- Links the roll and pitch joints of a 40 g camera gimbal: rotor of one motor, stator carrier of the other.
- Datum: where the axes cross; y backward on the roll axis, x right on the pitch axis.
- Roll: hollow shaft Ø6, flange against y 26.9; steel magnet ring Ø20.04, y 28.6 to 31.6; fixed housing from y 31.9; fixed stop lug below the axis, radius 5.55, tip y 27.1, ±50°.
- Pitch: stator bore 11.8, x −10.2 to −13.2; bearings 6 × 10 × 3 from x −8.9 and −12, the second flanged Ø11.2; rotor Ø21.7, rim x −13, stop groove radius 5.55; encoder board Ø16.4, x −15.5 to −16.3.
- Two leads Ø1.4 and a 2.4 cable come through the roll shaft, laid in from outside; one lead ends at the encoder board, the rest goes on through the pitch shaft.
- Coil ends, within radius 8.5, reach y 27.7 in the roll cup and x −14.1 in the pitch housing.
- Closed by two round caps, Ø20.34 in the front face with its skirt to y 25.7, and Ø19.64 behind the pitch encoder with its skirt to x −15.6, each held by two M1.4 set screws; a cover 0.8 thick over the cables, on two M1.4 screws at y 14.6 and 19.6. The encoder board has two M1.4 screws at radius 7.7.
- The camera sweeps 20 round the pitch axis.
- Loads: 30 N at the datum; stops 0.6 N·m roll, 0.4 pitch.
- 1,000 a year.

Both joints must stay square to each other, so cup, arm and hub are milled from one block of 6061-T6.

The cup is Ø22.4 with a bore of 20.1, and its floor is 1.2 mm thick for the riveted shaft. An arc groove in the cup takes the stop lug; its ends bear 108 N on 0.72 × 1.0 mm, or 150 MPa of the alloy's 275. The front face lies at y 23.3, clear of the camera. The pitch hub has a 10.02 bore and a wall of 0.86; its own lug bears 72 N on 0.72 × 1.0 mm, or 100 MPa.

The cables set the arm's section. A tunnel 2.5 mm high leaves the cup and a ramp leads into a trough 9.6 wide, open outward so that they can be laid in. That leaves side walls of 1.55 and a floor of 1 mm in an arm 12.7 wide; where the ramp passes the rounded inside of the elbow, the floor is only 0.67. An open section is weak in twist: 30 N at 14 mm gives 420 × 1.55 / 14.4 = 45 MPa. A hand that turns the camera against the roll stop gives more: 600 × 1.55 / 14.4 = 65 MPa. The ramp is worst: the section is only 4.0 deep, and the arm slants, so that the 30 N acts at 24 mm and gives 720 × 1.55 / 10.9 = 102 MPa. The alloy yields in shear near 160 MPa, so this is low enough. The outer corner is slanted.

The part in build123d (millimetres):

```python
"""Roll arm."""

import math
from collections import namedtuple
from build123d import *

ROLL_RANGE = (-45, 45)
OVERRUN = 5  # degrees from the end of a range to its stop
WALL = 1
EDGE, TAPER = 0.3, 0.2  # broken edges and lead-ins; on a thin wall a lead-in is as long, but only so deep
BOND = 0.06  # play of a bonded seat and of a cap
WAY = 2.5  # clear height for the camera's 2.4 cable
CORNER, FINE_CORNER = 1.6, 1.1  # inside corners
SCREW_D = 1.4
TAP_DRILL = 1.1
COVER_THREAD, COVER_DRILL = 2.7, 3.15
BOSS_D = 2.8
BEARING_D = 6
BEARING_OD = 10
BEARING_FLANGE_T = 0.6
COUNTERBORE_D = 11.4
PROUD = 1  # the first bearing stands out of the hub, which widens the span
BEARING_PLAY = 0.02
SHORT_HUB = 5.1
WEB = 1
SHOULDER = 0.4
HUB_FLAT = 0.25
FLANGE_T, FLARE = 0.4, 0.5  # the shaft is riveted: the cup's floor lies between its flange and its flare
FLOOR_TOP = -PROUD - FLANGE_T
FLOOR = 1.2
STACK_AT = 0.3
FLUX_T, MAGNET_T, AIR_GAP = 0.8, 0.5, 0.25
Motor = namedtuple("Motor", "bore hub stack yoke pole_gap groove_w under_coils coil_groove")
SMALL_SIZE = Motor(bore=20.1, hub=11.8, stack=3, yoke=0.6, pole_gap=0.6, groove_w=1.5, under_coils=-0.6, coil_groove=0.2)  # roll and pitch
END_GAP, RIDGE_ID = 0.2, 10.3  # a ridge in the cup, under the hub's wall; the stop groove cuts through it
LUG_AT, LUG_ANGLE, LUG_H, LUG_CLEAR = 270, 12, 1.2, 3.5  # stop lug: the angle between the centres of its round ends, and how far to each side the hub has no lead-in
ENCODER_LIFT = 0.5
ENCODER_FLAT = 6.8
polar = lambda radius, degrees: (radius * math.cos(math.radians(degrees)), radius * math.sin(math.radians(degrees)))
ENCODER_SCREWS = [polar(7.7, angle) for angle in (195, 345)]  # between two coils
LEAD_HOLE = polar(7.8, 15)
LEAD_HOLE_D = 1.7
ARM_W = 12.7
ARM_BLEND = 5
ROLL_D = 22.4
ROLL_FRONT = 23.3
ROLL_RIM = 31.5
COVER_T = 0.8
ROLL_HUB_END, PITCH_HUB_END = 28.3, -9.9
PITCH_D = 21.7
PITCH_BACK = -18
PITCH_FACE = -13.5
ELBOW_FROM, ELBOW_INSIDE = 22.3, 2.5
ELBOW_ANGLE = math.degrees(math.atan2(-PITCH_BACK - ROLL_D / 2, ROLL_RIM - ELBOW_FROM))
TROUGH_W, TROUGH_DIP, TROUGH_STEP, TUNNEL_W, TUNNEL_FROM, TUNNEL_TO, RAMP_FROM = 9.6, 8, 11, 9.2, 24, -7.2, 21.4  # the ramp runs parallel to the elbow's slope
TROUGH_END = TUNNEL_FROM + WAY
ROLL_COVER_MID, ROLL_COVER_PITCH = 17.1, 5
ROLL_COVER_SCREWS = [(0, ROLL_COVER_MID + side * ROLL_COVER_PITCH / 2) for side in (-1, 1)]
ROLL_CAP_D = ROLL_D - 2 * WALL
PITCH_CAP_D = PITCH_D - 2 * WALL
CAP_SEAT = 2.4
CAP_LEDGE = 0.35
SET_SCREW_AT = 1.4
ROLL_SET_SCREWS, PITCH_SET_SCREWS = (180, 270), (30, 150)  # degrees, in the joint and on the cap, whose notch is at 90
ROLL_JOINT = Plane((0, ROLL_HUB_END, 0), x_dir=(-1, 0, 0), z_dir=(0, 1, 0))
PITCH_JOINT = Plane((PITCH_HUB_END, 0, 0), x_dir=(0, 0, 1), z_dir=(-1, 0, 0))
OVER = Rot(0, 180, 0)
FRONT_CAP = Pos(0, 0, ROLL_FRONT - ROLL_HUB_END) * OVER * Rot(0, 0, 90)  # in the roll joint: its notch faces the tunnel


def corners(sketch, inside=None):
    """The sharp corners of the sketch that is being drawn: all, the inside ones or the outside ones."""
    face, found = sketch.face(), []
    for vertex in face.outer_wire().vertices():
        at = Vector(vertex)
        ways = [e.tangent_at(t) * (1 - 2 * t) for e in face.outer_wire().edges() for t in (0, 1) if (e.position_at(t) - at).length < 1e-5]
        middle = ways[0] + ways[1]
        if middle.length > 0.02 and inside in (None, not face.is_inside(at + middle.normalized() * 0.02)):
            found.append(vertex)
    return found


def disc(d):
    with BuildSketch() as sketch:
        Circle(d / 2)
    return sketch.sketch


def strip(width, y0, y1, r0=0, r1=0):
    """A rectangle along y, with its own corner radius at each end."""
    with BuildSketch() as sketch:
        with Locations((0, (y0 + y1) / 2)):
            Rectangle(width, y1 - y0)
        for y, radius in ((y0, r0), (y1, r1)):
            if radius:
                fillet([v for v in sketch.vertices() if abs(v.Y - y) < 1e-6], radius)
    return sketch.sketch


def keyhole(d, length, blend, angle=0):
    """A motor housing and the arm that leaves it along y."""
    with BuildSketch() as sketch:
        Circle(d / 2)
        Rectangle(ARM_W, length, rotation=angle, align=(Align.CENTER, Align.MIN))
        fillet(corners(sketch, inside=True), blend)
    return sketch.sketch


def round_bosses(room, places, radius):
    """A room's floor, less screw bosses that run out to its wall."""
    with BuildSketch() as sketch:
        add(room)
        for x, y in places:
            with Locations((x * 1.5, y * 1.5)):
                SlotCenterToCenter(math.hypot(x, y), BOSS_D, rotation=math.degrees(math.atan2(y, x)), mode=Mode.SUBTRACT)
        offset(amount=-radius)  # in and out again, which rounds the corners
        offset(amount=radius)
    return sketch.sketch


def turned(*points):
    """A solid of revolution about z, from (radius, z) points."""
    with BuildPart() as part:
        with BuildSketch(Plane.XZ):
            Polygon(*points, align=None)
        revolve(axis=Axis.Z)
    return part.part


def blind_thread(thread, drilled):
    """An M1.4 hole, downward from z = 0, with the drill's point."""
    point = TAP_DRILL / 2 / math.tan(math.radians(70))
    return turned((0, 0), (SCREW_D / 2, 0), (SCREW_D / 2, -thread), (TAP_DRILL / 2, -thread), (TAP_DRILL / 2, -drilled), (0, -drilled - point))


def ridge_od(motor):
    return motor.hub + 0.1


def groove_r(motor):
    return (RIDGE_ID + ridge_od(motor)) / 4


def groove_outline(motor, start, end):
    with BuildSketch() as sketch:
        with BuildLine(mode=Mode.PRIVATE):
            middle = CenterArc((0, 0), groove_r(motor), start, end - start)
        SlotArc(middle, motor.groove_w)
    return sketch.sketch


def seat_outline(motor, play=BOND):
    """The stator's seat, with its flat."""
    with BuildSketch() as sketch:
        Circle((motor.hub - play) / 2)
        add(strip(2 * motor.hub, -motor.hub, (motor.hub - play) / 2 - HUB_FLAT), mode=Mode.INTERSECT)
        fillet(corners(sketch), CORNER)
    return sketch.sketch


def lug_outline(motor):
    """Its ends are as round as the groove's, and bear on their whole width."""
    with BuildSketch() as sketch:
        add(seat_outline(motor))
        Circle(RIDGE_ID / 2, mode=Mode.SUBTRACT)
        add(groove_outline(motor, LUG_AT - LUG_ANGLE / 2, LUG_AT + LUG_ANGLE / 2), mode=Mode.INTERSECT)
    return sketch.sketch


def shoulder_outline(motor):
    return disc(motor.hub + 2 * SHOULDER)


def hub(motor, length):
    """The stator's seat with its lead-in, its shoulder, and the stop lug on its end."""
    up, shoulder = (0, 0, 1), STACK_AT + motor.stack
    with BuildPart() as part:
        extrude(seat_outline(motor), amount=shoulder, dir=up)
        chamfer(part.edges().group_by(Axis.Z)[0], EDGE)
        with BuildSketch():
            add(seat_outline(motor))
            add(strip(2 * LUG_CLEAR, -motor.hub, 0), mode=Mode.INTERSECT)
        extrude(amount=EDGE, dir=up)
        extrude(Plane.XY.offset(shoulder) * shoulder_outline(motor), amount=length - shoulder, dir=up)
        extrude(lug_outline(motor), amount=LUG_H, dir=(0, 0, -1))
    return part.part


def hub_holes(length):
    """The bearings' bore with the counterbore for the flange, the encoder's threads and the hole for the motor's leads."""
    bore, flange, seat = (BEARING_OD + BEARING_PLAY) / 2, COUNTERBORE_D / 2, length - BEARING_FLANGE_T
    with BuildPart() as part:
        add(turned((0, -LUG_H), (bore, -LUG_H), (bore, seat - EDGE), (bore + EDGE, seat), (flange, seat), (flange, length - TAPER), (flange + TAPER, length), (0, length)))
        with BuildSketch(Plane.XY.offset(length - WEB)):
            with Locations(ENCODER_SCREWS):
                Circle(SCREW_D / 2)
            with Locations(LEAD_HOLE):
                Circle(LEAD_HOLE_D / 2)
        extrude(amount=WEB + ENCODER_LIFT)
    return part.part


def encoder_floor(room, posts=()):
    return round_bosses(room, [*ENCODER_SCREWS, *posts], FINE_CORNER)


def encoder_room(room, length, top, posts=()):
    """The pocket behind the web, with the two bosses of the encoder board, and posts that rise to its top."""
    with BuildPart() as part:
        extrude(Plane.XY.offset(length) * encoder_floor(room, posts), amount=ENCODER_LIFT, dir=(0, 0, 1))
        extrude(Plane.XY.offset(length + ENCODER_LIFT) * (round_bosses(room, posts, FINE_CORNER) if posts else room), amount=top - length - ENCODER_LIFT, dir=(0, 0, 1))
    return part.part


def groove_ends(span, lug=LUG_AT):
    """Angles between which the stop groove's middle runs."""
    return lug - span[1] - OVERRUN - LUG_ANGLE / 2, lug - span[0] + OVERRUN + LUG_ANGLE / 2


def step_id(motor):
    """The step that carries the flux ring and the magnets."""
    return motor.bore - 2 * (FLUX_T + MAGNET_T - TAPER)


def coil_outline(motor, inside):
    """A shallow groove for the coils' ends, out to the stator's rim."""
    with BuildSketch() as sketch:
        Circle(stator_radius(motor))
        add(inside, mode=Mode.SUBTRACT)
    return sketch.sketch


def cup_room(motor, rim, groove, floor=FLOOR):
    """The inside of a rotor cup: the shaft's seat with its countersink, the ridge with the stop groove, the coils' groove, and the flux ring's seat."""
    r, seat, back, ridge, step = motor.bore / 2, BEARING_D / 2, FLOOR_TOP - floor, ridge_od(motor) / 2, step_id(motor) / 2
    with BuildPart() as part:
        add(turned((0, back), (seat + FLARE, back), (seat, back + FLARE), (seat, FLOOR_TOP), (RIDGE_ID / 2, FLOOR_TOP), (RIDGE_ID / 2, -END_GAP), (ridge, -END_GAP), (ridge, motor.under_coils),
                   (step, motor.under_coils), (step, STACK_AT), (r, STACK_AT), (r, rim - EDGE), (r + EDGE, rim), (0, rim)))
        extrude(Plane.XY.offset(FLOOR_TOP) * groove_outline(motor, *groove), amount=-FLOOR_TOP, dir=(0, 0, 1))
        if motor.coil_groove:
            extrude(Plane.XY.offset(motor.under_coils) * coil_outline(motor, disc(ridge_od(motor))), amount=motor.coil_groove, dir=(0, 0, -1))
    return part.part


def radial(angles, r, z):
    """Places round the z axis whose own z points outward."""
    return [Rot(0, 0, angle) * Pos(r, 0, z) * Rot(0, 90, 0) for angle in angles]


def cap_seat(d, angles):
    """A round cap's seat with the threads of its set screws; z = 0 is the housing's face."""
    with BuildPart() as part:
        extrude(disc(d), amount=CAP_SEAT, dir=(0, 0, -1))
        with Locations(radial(angles, (d + WALL) / 2, -SET_SCREW_AT)):
            Cylinder(SCREW_D / 2, 2 * WALL)
    return part.part


def elbow_outline(inset=0):
    """All that lies inside the roll arm's outer faces, seen from above."""
    slant = math.radians(ELBOW_ANGLE)
    x, y = PITCH_BACK + inset, ELBOW_FROM - inset * math.tan(slant / 2)
    with BuildSketch() as sketch:
        Polygon((x, -PITCH_D), (ROLL_D, -PITCH_D), (ROLL_D, y + ROLL_D), (x + ROLL_D * math.tan(slant), y + ROLL_D), (x, y), align=None)
    return sketch.sketch


def troughs():
    """The cable way in the roll arm, with the x of each floor: it steps down past the pitch motor."""
    return [(strip(TROUGH_W, start, TROUGH_END, FINE_CORNER, FINE_CORNER), floor)
            for start, floor in ((ENCODER_FLAT, PITCH_HUB_END - SHORT_HUB), (TROUGH_DIP, PITCH_BACK + COVER_T + WAY), (TROUGH_STEP, PITCH_FACE - WALL))]


def tunnel_outline():
    with BuildSketch() as sketch:
        with Locations((0, TUNNEL_FROM + WAY / 2)):
            SlotOverall(TUNNEL_W, WAY)
    return sketch.sketch


def ramp(y):
    """The x of the trough's floor, where it leads down to the tunnel."""
    return PITCH_FACE - WALL + (y - RAMP_FROM) * math.tan(math.radians(ELBOW_ANGLE))


def across(x):
    return PITCH_JOINT.offset(PITCH_HUB_END - x)


def roll_arm_way():
    """The trough, the ramp and the tunnel."""
    with BuildPart() as part:
        for outline, floor in reversed(troughs()):
            extrude(across(floor) * outline, amount=floor - PITCH_BACK + WALL, dir=(-1, 0, 0))
        extrude(across(TUNNEL_TO) * tunnel_outline(), amount=TUNNEL_TO - PITCH_BACK, dir=(-1, 0, 0))
        slope = Vector(0, -1).rotate(Axis.Z, -ELBOW_ANGLE)
        extrude(across(ramp(TUNNEL_FROM)) * tunnel_outline(), amount=(RAMP_FROM - TUNNEL_FROM) / slope.Y + EDGE, dir=slope)
        with BuildSketch():
            Polygon(*((ramp(at), y + WAY / 2) for at, y in ((RAMP_FROM, RAMP_FROM), (TUNNEL_FROM, TUNNEL_FROM), (RAMP_FROM, TUNNEL_FROM))), align=None)
        extrude(amount=TUNNEL_W / 2, both=True)
    return part.part


def cover_bosses():
    with BuildSketch() as sketch:
        with Locations(ROLL_COVER_SCREWS):
            Circle(BOSS_D / 2)
    return sketch.sketch


def stator_radius(motor):
    return motor.bore / 2 - FLUX_T - MAGNET_T - AIR_GAP


back, out = (0, 1, 0), (-1, 0, 0)
along = lambda y: ROLL_JOINT.offset(y - ROLL_HUB_END)
with BuildPart() as root:
    extrude(along(ROLL_FRONT) * keyhole(ROLL_D, -PITCH_BACK - WALL, ARM_BLEND, -90), amount=ROLL_RIM - ROLL_FRONT, dir=back)
    chamfer(root.edges().group_by(Axis.Y)[0], EDGE)
with BuildPart() as leg:
    extrude(across(PITCH_FACE) * keyhole(PITCH_D, ROLL_RIM, ARM_BLEND), amount=PITCH_FACE - PITCH_BACK, dir=out)
    chamfer(leg.edges().group_by(Axis.X)[0], EDGE)
with BuildPart() as arm:
    add([root.part, leg.part])
    with BuildSketch():  # the elbow, round inside
        with Locations((PITCH_FACE + ELBOW_INSIDE, ROLL_FRONT - ELBOW_INSIDE)):
            Rectangle(ELBOW_INSIDE + WALL, ELBOW_INSIDE + WALL, align=(Align.MAX, Align.MIN))
            Circle(ELBOW_INSIDE, mode=Mode.SUBTRACT)
    extrude(amount=ARM_W / 2, both=True)
    extrude(elbow_outline(), amount=ROLL_D, both=True, mode=Mode.INTERSECT)
    # the roll cup
    add(ROLL_JOINT * cup_room(SMALL_SIZE, ROLL_RIM - ROLL_HUB_END, groove_ends(ROLL_RANGE)), mode=Mode.SUBTRACT)
    add(ROLL_JOINT * FRONT_CAP * cap_seat(ROLL_CAP_D, ROLL_SET_SCREWS), mode=Mode.SUBTRACT)
    # the pitch stator's housing
    extrude(across(PITCH_FACE) * disc(PITCH_CAP_D), amount=SHORT_HUB - WEB - PITCH_HUB_END + PITCH_FACE, dir=out, mode=Mode.SUBTRACT)
    add(PITCH_JOINT * hub(SMALL_SIZE, SHORT_HUB))
    extrude(PITCH_JOINT.offset(SHORT_HUB - WEB) * coil_outline(SMALL_SIZE, shoulder_outline(SMALL_SIZE)), amount=SMALL_SIZE.coil_groove, dir=out, mode=Mode.SUBTRACT)
    add(PITCH_JOINT * encoder_room(disc(PITCH_CAP_D - 2 * CAP_LEDGE), SHORT_HUB, PITCH_HUB_END - PITCH_BACK), mode=Mode.SUBTRACT)
    add(across(PITCH_BACK) * cap_seat(PITCH_CAP_D, PITCH_SET_SCREWS), mode=Mode.SUBTRACT)
    add(PITCH_JOINT * hub_holes(SHORT_HUB), mode=Mode.SUBTRACT)
    # the cable way, with the cover's two bosses
    add(roll_arm_way(), mode=Mode.SUBTRACT)
    extrude(across(PITCH_FACE) * cover_bosses(), amount=PITCH_FACE - PITCH_BACK - COVER_T, dir=out)
    with Locations(across(PITCH_BACK + COVER_T)):
        with Locations(ROLL_COVER_SCREWS):
            add(blind_thread(COVER_THREAD, COVER_DRILL), mode=Mode.SUBTRACT)

result = arm.part
```
